- Carries one end of a welding positioner's tilting head in the stand's side plate. 1,200 a year.
- Datum: the inner face of the 4 mm side plate. The plate has a 44.4 mm hole and four 5.5 mm holes on a 58 mm circle.
- Four countersunk M5 × 20 screws come through the plate from outside and reach 11 mm past the datum.
- The housing holds a bought flanged bush: 25 mm bore, 32 mm outside, 20 mm long in all, flange 39 × 3.5 mm on the head's side.
- The head's shoulder stands 17 mm from the datum and needs 0.2 mm of end play against the bush's flange.
- Radial load up to 2 kN. The head turns by hand through 90 degrees.
- Workshop dust and spatter.

The end play sets the body's thickness: 17 − 0.2 − 3.5 = 13.3 mm from plate to bush flange. The bush's remaining 16.5 mm needs more length than that, so a 44 mm spigot carries the bore 3.5 mm into the plate, 16.8 mm in all.

The spigot has 0.2 mm of play all round in the plate's hole. The housing can therefore settle on the head's journal before its screws are tightened.

I turn it from free-cutting steel, with spigot, face and the 32 mm H7 bore in one chucking, so the bush stands square to the plate. The four M5 threads run right through the body and give the screws 11 mm of hold. A 76 mm outside diameter leaves 6.5 mm of metal outside the threads. At 2 kN the bush sees 2,000 / (25 × 20) = 4 N/mm², so the bearing needs no more length.

The model, in CadQuery:

```python
"""Pivot housing."""

import cadquery as cq

EDGE = 0.5  # lead-in chamfer, and the break of an edge that a hand meets
END_PLAY = 0.2
PLATE_X = 177
PIVOT_D, PIVOT_SPIGOT, PIVOT_PCD = 76, 44, 58
BUSH_OD = 32
BUSH_FLANGE_T = 3.5
SHOULDER_X = 160  # the head's shoulders, between the bushes
HOUSING_T = PLATE_X - SHOULDER_X - END_PLAY - BUSH_FLANGE_T
HOUSING_SPIGOT = 3.5

housing = (
    cq.Workplane("XY")
    .circle(PIVOT_D / 2)
    .extrude(-HOUSING_T)
    .faces(">Z")
    .workplane()
    .circle(PIVOT_SPIGOT / 2)
    .extrude(HOUSING_SPIGOT)
    .faces(">Z")
    .workplane()
    .hole(BUSH_OD)  # H7, for the bush
)
housing = housing.faces("<Z").edges().chamfer(EDGE)
housing = housing.faces(">Z").edges(cq.selectors.RadiusNthSelector(-1)).chamfer(EDGE)
housing = housing.faces("<Z").workplane().polarArray(PIVOT_PCD / 2, 45, 360, 4).hole(5)

result = housing
```
